- Swings a robot's lower arm, balancer and two motors about upright axis J1. Datum: J1 at the foot; x forward, y left, z up.
- J1 reducer: face z 315, spigot 370, 18 M16 on 410. Above it, a 165 × 18 bearing from z 378 and a 130 × 12 seal up to z 410. Below the bearing, a 295 mm gear, z 345 to 367, meets the J1 motor's pinion. A 110 mm cable pipe rises on J1 to z 418, and its harness leaves to the right.
- J1 motor: face z 470, y −171.25. J2 motor: face y −70 on the shoulder axis (x 312, z 670). Each: pilot 114.3, four M12 on 200.
- J2 reducer: face y 58, spigot 310, 24 M12 on 340.
- Balancer: fills y 29 to 381; 50 mm pins at x −335, z 670; pulls 29 kN.
- Stops: 70 mm pin under x −320, 175 kN; pads 70 × 50 at y 63, (x 26, z 610) and (x 542, z 453), 270 kN.
- Fork pockets: x −100 and 255, y −268 and 430, z 395.
- Foundry dust; 1,000 yearly.

The main seats face four ways, and the shoulder axis lies 290 mm above the deck, so one ductile iron casting replaces a large weldment. The pattern splits in the deck, and side cores form walls, housing and pads. Seats are then milled from four sides, and holes are drilled in a jig.

The deck is 524 mm across, with a dome over the central bearing and lobes under balancer and shoulder. The J2 reducer sits in a housing of 410 mm outside diameter on a hollow foot. The foot's core ends at y 40, which leaves 18 mm of iron to join the seat to the foot's left wall. A core that ran on to y 58, level with the reducer's face, would leave only 1.4 mm between itself and the corner of the 372 mm recess, less than a core may shift.

Each balancer pin takes half the pull, 14.5 kN. At 293 mm above the deck that is 4.2 kN m at the post's root. The right pin sits in a 42 mm wall that runs forward to the shoulder. The left post must pass outside the balancer and stands alone, so it is cranked and has a buttress wall running forward into the deck.

Lugs grow up from the deck to meet the two shoulder pads squarely. Pockets under the deck thin the heavy places.

The part in CadQuery (millimetres):

```python
"""Turntable."""

import math
import cadquery as cq

SHOULDER_X = 312
SHOULDER_Z = 670
J2_LIMITS = (-60, 76)
LEAD_IN = 0.4
DRAFT = 1.2  # degrees, of cast walls that a pattern draws
DRILL_POINT = 140
PITCH = {6: 1, 8: 1.25, 12: 1.75, 16: 2}
PORT_PITCH = {10: 1}  # DIN 910 plugs
PIN_DIAMETER, PIN_LENGTH = 10, 24
J2_PAD_WIDTH, J2_PAD_HEIGHT, J2_PAD_SCREWS = 50, 80, 44
OVERRUN = 2
J2_OVERRUNS = (-0.7, OVERRUN)  # behind, the balancer leaves the arm less room
BEARING_6826 = (165, 18)
J1_MODULE, J1_PINION_TEETH, J1_WHEEL_TEETH = 2.5, 21, 116
J1_CASE_CIRCLE = (410, 18, 0)
J2_CASE_CIRCLE = (340, 24, 7.5)
MOTOR_PILOT, MOTOR_CIRCLE, MOTOR_BOLT = 114.3, 200, 12
J1_SPIGOT = 370
J1_TOP = 335
J1_BEARING_Z = 378
J1_SEAL_Z = 410
TABLE_UNDER, TABLE_TOP, LOBE_TOP, TABLE_DOME, TABLE_RADIUS, J1_MOTOR_Z = 315, 380, 377, 395, 262, 470
LOBE_UNDER = 321
STOP_RADIUS = 320
STOP_PIN = 70
STOP_PIN_SUNK = 52
WALL_RIGHT, WALL_LEFT, RIB_RIGHT, FORK_INNER, FORK_OUTER, BUTTRESS_FRONT = -15, 27, -47, 383, 425, -56
POCKET_LENGTH, POCKET_HEIGHT = 110, 100
POCKET_Z = 395
POCKET_XS = (-100, 255)
POCKET_YS = (-268, 430)
LEDGE_Y = -312
CABLE_GUARD_Y = -102
FOOT_RIGHT = -100
HOUSING_RADIUS, HOUSING_LEFT, J2_MOTOR_Y = 205, 88, -70
J2_SEAT = 58
J2_CASE = 370
J2_SPIGOT = 310
TRUNNION_X = -335
ARM_LUG_REAR, ARM_LUG_FRONT, ARM_LUG_RIGHT = -112, 180, 38
BRACKET_HOLES = [(22, 0), (38, 0)]


def face(way, x=0, y=0, z=0):
    """A plane through a point that looks along an axis, out of the metal."""
    normal = [(1 if way[0] == "+" else -1) * (way[1] == axis) for axis in "XYZ"]
    x_dir = cq.Vector(0, 1, 0) if way[1] == "X" else cq.Vector(1, 0, 0)
    return cq.Plane(cq.Vector(x, y, z), x_dir, cq.Vector(*normal))


def polar(radius, angle):
    return radius * math.cos(math.radians(angle)), radius * math.sin(math.radians(angle))


def spots(on, points):
    return [cq.Plane(on.toWorldCoords(point), on.xDir, on.zDir) for point in points]


def circle(on, diameter, count, start=0):
    return spots(on, [polar(diameter / 2, start + 360 * k / count) for k in range(count)])


def grid(on, xs, ys):
    return spots(on, [(x, y) for x in xs for y in ys])


def spun(on, angle):
    return cq.Plane(cq.Location(on) * cq.Location((0, 0, 0), (0, 0, 1), angle))


def swung(frame, points):
    """An outline (x, z), turned and shifted in its own plane with a frame."""
    moved = [(frame * cq.Location((point[0], 0, point[1]))).toTuple()[0] for point in points]
    return [(spot[0], spot[2], *point[2:]) for spot, point in zip(moved, points)]


def pad_seat(frame, way, x=0, y=0, z=0):
    """The seat of a stop pad, whose length lies along the frame's z."""
    return cq.Plane(frame * cq.Location(cq.Plane(cq.Vector(x, y, z), cq.Vector(0, 0, 1), face(way).zDir)))


def between_bolts(on, bolts):
    """The place of the locating pin on a bolt circle."""
    diameter, number, start = bolts
    return circle(on, diameter, 1, start - 180 / number)


def on_j2(way, y):
    return face(way, SHOULDER_X, y, SHOULDER_Z)


J1_CASE_BOLTS, J1_CASE_PINS = circle(face("-Z", z=TABLE_UNDER), *J1_CASE_CIRCLE), between_bolts(face("-Z", z=TABLE_UNDER), J1_CASE_CIRCLE)
STOP_PIN_SEAT = face("-Z", -STOP_RADIUS, 0, LOBE_UNDER)
STOP_PIN_BOSS = face("+Z", -STOP_RADIUS, 0, LOBE_TOP + 8)
DECK_TOOLING_HOLES = spots(face("+Z", z=LOBE_TOP), [(-300, 150), (-200, 270), (-70, 285), (255, 300), (255, 220), (255, -185), (330, -170)])
J1_MOTOR = face("+Z", 0, -J1_MODULE * (J1_PINION_TEETH + J1_WHEEL_TEETH) / 2, J1_MOTOR_Z)
J2_MOTOR = on_j2("-Y", J2_MOTOR_Y)
J2_CASE_BOLTS, J2_CASE_PINS = circle(on_j2("+Y", J2_SEAT), *J2_CASE_CIRCLE), between_bolts(on_j2("+Y", J2_SEAT), J2_CASE_CIRCLE)
TRUNNIONS = [face("-Y", TRUNNION_X, WALL_RIGHT - 3, SHOULDER_Z), face("+Y", TRUNNION_X, FORK_OUTER + 3, SHOULDER_Z)]
TRUNNION_CIRCLE = 78
TRUNNION_BOSS = WALL_LEFT - (WALL_RIGHT - 3)
POCKET_SEATS = [face(way, x, y, POCKET_Z) for way, y in zip(("-Y", "+Y"), POCKET_YS) for x in POCKET_XS]
POCKET_POINTS = [(-28, 0), (28, 0)]
J1_GUARD_BOLTS = [face("-Y", x, RIB_RIGHT, 779) for x in (-60, 60)] + [face("-Y", x, LEDGE_Y, 459) for x in (-65, 5)]
J2_GUARD_BOLTS = [face("-Y", SHOULDER_X + x, FOOT_RIGHT, 472) for x in (-55, 55)]
CABLE_GUARD_BOLTS = [face("-Y", -205, CABLE_GUARD_Y, z) for z in (455, 728)]
ARM_BACK, ARM_FORWARD = (
    cq.Location((SHOULDER_X, ARM_LUG_RIGHT + J2_PAD_WIDTH / 2, SHOULDER_Z)) * cq.Location((0, 0, 0), (0, 1, 0), limit + overrun)
    for limit, overrun in zip(J2_LIMITS, J2_OVERRUNS)
)
J2_PADS = [pad_seat(ARM_BACK, "+X", ARM_LUG_REAR - J2_PAD_HEIGHT, z=220), pad_seat(ARM_FORWARD, "-X", ARM_LUG_FRONT + J2_PAD_HEIGHT, z=180)]
TABLE_PLUGS = grid(face("+Z", z=TABLE_DOME), [-80, 80], [105]) + grid(J2_MOTOR, [0], [-112, 112])
TABLE_BRACKETS = [face("-Y", -226, WALL_RIGHT, 560), spun(face("-Y", 155, FOOT_RIGHT, 515), -90), spun(face("+Z", -20, 248, TABLE_TOP), -90)]
J2_WITNESS = face("+X", SHOULDER_X + HOUSING_RADIUS, 78, SHOULDER_Z)


def outline(on, points):
    """A face through corners (x, y) or (x, y, radius)."""
    sketch = cq.Face.makeFromWires(cq.Wire.makePolygon([cq.Vector(*point[:2]) for point in points], close=True))
    for x, y, radius in (point for point in points if len(point) == 3 and point[2]):
        corner = cq.selectors.NearestToPointSelector((x, y, 0)).filter(sketch.Vertices())
        sketch = sketch.fillet2D(radius, corner)
    return cq.Workplane(on).newObject([sketch.moved(cq.Location(on))])


def oblong(x0, x1, y0, y1, radius=0):
    return [(x0, y0, radius), (x1, y0, radius), (x1, y1, radius), (x0, y1, radius)]


def pad(on, points, depth, edge=0, draft=0):
    """Extrudes an outline along its plane's normal; edge rounds both rims, and draft narrows the far one."""
    lump = outline(on, points).extrude(depth, taper=draft)
    if edge:
        lump = lump.faces(cq.selectors.ParallelDirSelector(on.zDir)).edges().fillet(edge)
    return lump


def plan(points, z0, z1, edge=0, draft=0):
    """A pad drawn from above (x, y)."""
    return pad(face("+Z", z=z0), points, z1 - z0, edge, draft)


def side(points, y0, y1, edge=0):
    """A pad drawn from the right (x, z)."""
    return pad(face("-Y", y=y1), points, y1 - y0, edge)


def end(points, x0, x1, edge=0):
    """A pad drawn from the front (y, z)."""
    return pad(face("+X", x0), points, x1 - x0, edge)


def turned(places, profile):
    """Revolves a profile of (radius, height) about the normal of a plane, or of each of several."""
    lump = outline(cq.Plane.named("XZ"), profile).revolve(360, (0, 0, 0), (0, 1, 0)).val()
    places = places if isinstance(places, list) else [places]
    return cq.Workplane().newObject([lump.moved(cq.Location(on)) for on in places])


def barrel(places, diameter, z0, z1, edge=0):
    return turned(places, [(0, z0), (diameter / 2, z0, edge), (diameter / 2, z1, edge), (0, z1)])


def seat(places, diameter, depth):
    """A bore with a lead-in."""
    r = diameter / 2
    return turned(places, [(0, 0.01), (r + LEAD_IN, 0.01), (r, -LEAD_IN), (r, -depth), (0, -depth)])


def recess(places, diameter, depth):
    return barrel(places, diameter, -depth, 0.01)


def tip(radius):
    """The height of a drill point."""
    return radius * math.tan(math.radians(90 - DRILL_POINT / 2))


def drilled(places, diameter, depth):
    r = diameter / 2
    return turned(places, [(0, 0.01), (r, 0.01), (r, -depth), (0, -depth - tip(r))])


def tapped(places, diameter, depth, pitches=PITCH):
    """A threaded hole, with its core drilled two pitches deeper."""
    r, pitch = diameter / 2, pitches[diameter]
    core, floor = r - pitch / 2, depth + 2 * pitch
    return turned(places, [(0, 0.01), (r, 0.01), (r, -depth), (core, -depth), (core, -floor), (0, -floor - tip(core))])


def motor_seat(on, pilot_depth, thread_depth):
    return [seat(on, MOTOR_PILOT, pilot_depth), tapped(circle(on, MOTOR_CIRCLE, 4, 45), MOTOR_BOLT, thread_depth)]


DECK_POCKETS = [oblong(222, 288, 185, 385, 15), oblong(-356, -262, 76, 170, 15), [(196, -206, 12), (314, -206, 15), (390, -118, 12), (250, -118, 15)]]  # from below
TURNTABLE_CUTS = [
    seat(face("-Z", z=TABLE_UNDER), J1_SPIGOT, J1_TOP + 2 - TABLE_UNDER),
    seat(face("-Z", z=J1_BEARING_Z), *BEARING_6826),
    recess(face("-Z", z=J1_SEAL_Z - 14), 156, 1.5),  # clears the bearing's inner ring
    seat(face("-Z", z=J1_SEAL_Z - 12.5), 130, 12.5),
    tapped(J1_CASE_BOLTS, 16, 30),
    seat(STOP_PIN_SEAT, STOP_PIN, STOP_PIN_SUNK),
    drilled(STOP_PIN_BOSS, 8, 16),  # to drive the pin out
    *motor_seat(J1_MOTOR, 8, 24),
    recess(on_j2("+Y", HOUSING_LEFT), J2_CASE + 2, HOUSING_LEFT - J2_SEAT),
    seat(on_j2("+Y", J2_SEAT), J2_SPIGOT, 22),
    tapped(J2_CASE_BOLTS, 12, 24),
    recess(on_j2("-Y", J2_MOTOR_Y - 3), 256, 3),
    *motor_seat(J2_MOTOR, 8, 21),
    drilled(J1_CASE_PINS + J2_CASE_PINS, PIN_DIAMETER, PIN_LENGTH / 2 + 1),
    seat(TRUNNIONS, 50, TRUNNION_BOSS + 1),
    tapped([hole for on in TRUNNIONS for hole in circle(on, TRUNNION_CIRCLE, 4, 45)], 6, 14),
    tapped([hole for on in POCKET_SEATS for hole in spots(on, POCKET_POINTS)], 16, 26),
    tapped(J1_GUARD_BOLTS + J2_GUARD_BOLTS + CABLE_GUARD_BOLTS, 8, 16),
    tapped(TABLE_PLUGS, 10, 34, PORT_PITCH),
    tapped([hole for on in TABLE_BRACKETS for hole in spots(on, BRACKET_HOLES)] + [hole for on in J2_PADS for hole in circle(on, J2_PAD_SCREWS, 2)], 6, 13),
    tapped([face("-X", x, 216, z) for x, z in ((-385, 338), (-380, 388), (-380, 412))], 8, 14),  # for the user's cable clamps
    drilled(J2_WITNESS, 5, 4),
    drilled(DECK_TOOLING_HOLES, 8, 58),
]


def balancer_buttress():
    """The left post's cranked side wall, which takes the springs' pull forward into the deck."""
    wall = end([(320, 360), (322, 426, 50), (FORK_INNER + 8, 528, 60), (FORK_INNER + 8, 720), (FORK_OUTER - 2, 720), (FORK_OUTER - 2, 521, 100), (352, 416, 60), (352, 360)], TRUNNION_X - 20, 0)
    return wall.intersect(side([(TRUNNION_X - 20, 360), (TRUNNION_X - 20, 712), (TRUNNION_X + 38, 712, 20), (BUTTRESS_FRONT - 3, 445, 40), (BUTTRESS_FRONT, 360)], 300, FORK_OUTER))


def turntable_casting():
    # deck, with the dome over the centre gear and the lobes under balancer and shoulder
    part = turned(face("+Z"), [(0, TABLE_UNDER), (228, TABLE_UNDER), (230, TABLE_UNDER + 4), (TABLE_RADIUS, TABLE_UNDER + 4, 6), (TABLE_RADIUS - 2, TABLE_TOP, 8),
                               (184, TABLE_TOP, 5), (172, TABLE_DOME, 8), (108, TABLE_DOME, 6), (100, 416, 5), (0, 416)])
    part = part.union(plan([(-385, 368, 30), (-385, 175, 60), (-380, -60, 50), (-225, -70, 10), (0, 0, 10), (60, 215, 10), (-40, 300, 40), (-40, 368, 10)], LOBE_UNDER, LOBE_TOP, edge=7, draft=DRAFT))
    part = part.union(plan([(130, -200, 10), (200, -230, 20), (325, -230, 20), (425, -110, 50), (425, 95, 50), (308, 190, 40), (308, 410, 10), (202, 410, 10), (202, 235, 40), (120, 200, 10)],
                           LOBE_UNDER, LOBE_TOP, edge=7, draft=DRAFT))
    for x in POCKET_XS:  # pads of the fork pockets
        for y0, y1 in ((POCKET_YS[0], -205), (POCKET_YS[1], 362)):
            part = part.union(side(oblong(x - POCKET_LENGTH / 2 - 2, x + POCKET_LENGTH / 2 + 2, TABLE_UNDER + 22, POCKET_Z + POCKET_HEIGHT / 2 - 8, 10), *sorted((y0, y0 - math.copysign(36, y0)))))
            part = part.union(side(oblong(x - 48, x + 48, TABLE_UNDER + 32, LOBE_TOP - 3, 6), *sorted((y0, y1))))
    # pad of the J1 motor, and the ledge of its guard
    part = part.union(plan(oblong(-94, 94, -265, -79, 18), J1_MOTOR_Z - 38, J1_MOTOR_Z))
    part = part.union(turned(J1_MOTOR, [(0, -100), (56, -100), (56, -52, 10), (72, -36), (0, -36)]))
    part = part.union(plan(oblong(-90, 36, LEDGE_Y, -240, 10), J1_MOTOR_Z - 22, J1_MOTOR_Z - 1))
    # shoulder housing on its foot
    part = part.union(side([(105, 360), (400, 360), (425, 520), (SHOULDER_X, 600), (135, 600)], FOOT_RIGHT, HOUSING_LEFT - 6, edge=14))
    part = part.union(turned(on_j2("+Y", 0), [(0, -112), (152, -112, 8), (160, -66, 12), (HOUSING_RADIUS - 3, -58, 25), (HOUSING_RADIUS, HOUSING_LEFT, 3), (0, HOUSING_LEFT)]))
    # wall and fork that carry the balancer
    part = part.union(side([(-245, 360, 12), (-290, 520, 90), (-385, 640, 40), (-378, 710, 40), (-318, 790, 40), (190, 790, 12), (190, 360, 12)], WALL_RIGHT, WALL_LEFT, edge=9))
    part = part.union(side(oblong(-300, 200, 760, 798, 14), RIB_RIGHT, WALL_LEFT - 3, edge=9))
    part = part.union(barrel(CABLE_GUARD_BOLTS, 24, CABLE_GUARD_Y - WALL_RIGHT - 3, 0))
    part = part.union(end([(195, 360, 10), (205, 425, 20), (300, 470, 60), (FORK_INNER + 2, 560, 60), (FORK_INNER + 2, SHOULDER_Z, 10), (FORK_OUTER, SHOULDER_Z, 10),
                           (FORK_OUTER, 520, 100), (354, 415, 60), (354, 360, 10)], TRUNNION_X - 45, TRUNNION_X + 9, edge=8))
    part = part.union(balancer_buttress())
    part = part.union(turned(STOP_PIN_BOSS, [(0, -12), (52, -12), (44, 0, 4), (0, 0)]))
    part = part.union(barrel(TRUNNIONS, 124, -TRUNNION_BOSS, 0, edge=3))
    part = part.cut(side([(-135, 417, 25), (80, 417, 25), (80, 735, 60), (-135, 735, 30)], WALL_RIGHT - 1, WALL_LEFT + 1))  # window for the harness
    rear, front = ARM_LUG_REAR - J2_PAD_HEIGHT, ARM_LUG_FRONT + J2_PAD_HEIGHT  # lugs under the pads of J2's stops
    part = part.union(side([*swung(ARM_BACK, [(rear, 80), (rear, 260, 4), (rear - 32, 260, 14)]), (58, 385), (140, 385)], WALL_LEFT - 2, HOUSING_LEFT - 2))
    part = part.union(side([(405, 495), *swung(ARM_FORWARD, [(front - 30, 108), (front, 138), (front, 220, 4), (front + 44, 220, 14)]), (445, LOBE_UNDER + 2, 20), (385, LOBE_UNDER + 2)],
                           WALL_LEFT - 2, HOUSING_LEFT - 2))
    # cored rooms
    part = part.cut(turned(face("+Z"), [(0, TABLE_UNDER), (156, TABLE_UNDER), (154, J1_BEARING_Z, 5), (58, J1_BEARING_Z), (58, 430), (0, 430)]))
    part = part.cut(barrel(J1_MOTOR, 68, J1_TOP - J1_MOTOR_Z, 0))
    part = part.cut(side([(-225, 405, 20), (-258, 520, 40), (-258, 738, 20), (-158, 738, 20), (-158, 405, 20)], WALL_RIGHT + 24, WALL_LEFT + 12, edge=6))
    part = part.cut(turned(on_j2("+Y", 0), [(0, -113), (138, -113), (135, J2_MOTOR_Y - 3, 4), (38, J2_MOTOR_Y - 3), (38, -39), (120, -39), (124, -42), (152, -42, 6), (176, -32, 12),
                                            (176, 18, 8), (152, 22), (152, HOUSING_LEFT), (0, HOUSING_LEFT)]))
    part = part.cut(side([(136, 398, 10), (172, 398, 10), (182, 366, 10), (268, 366, 10), (272, 300, 10), (382, 300, 10), (380, 400, 10), (396, 502, 10), (312, 480, 150), (215, 505, 150), (160, 565, 10)],
                         FOOT_RIGHT + 26, J2_SEAT - 18, edge=8))  # the iron left behind the seat joins it to the foot's left wall
    for pocket in DECK_POCKETS:
        part = part.cut(plan(pocket, TABLE_UNDER - 10, TABLE_TOP - 22, edge=6, draft=2 * DRAFT))
    return part


tools = cq.Workplane()
for cut in TURNTABLE_CUTS:
    tools.add(cut)

result = turntable_casting().cut(tools)
```
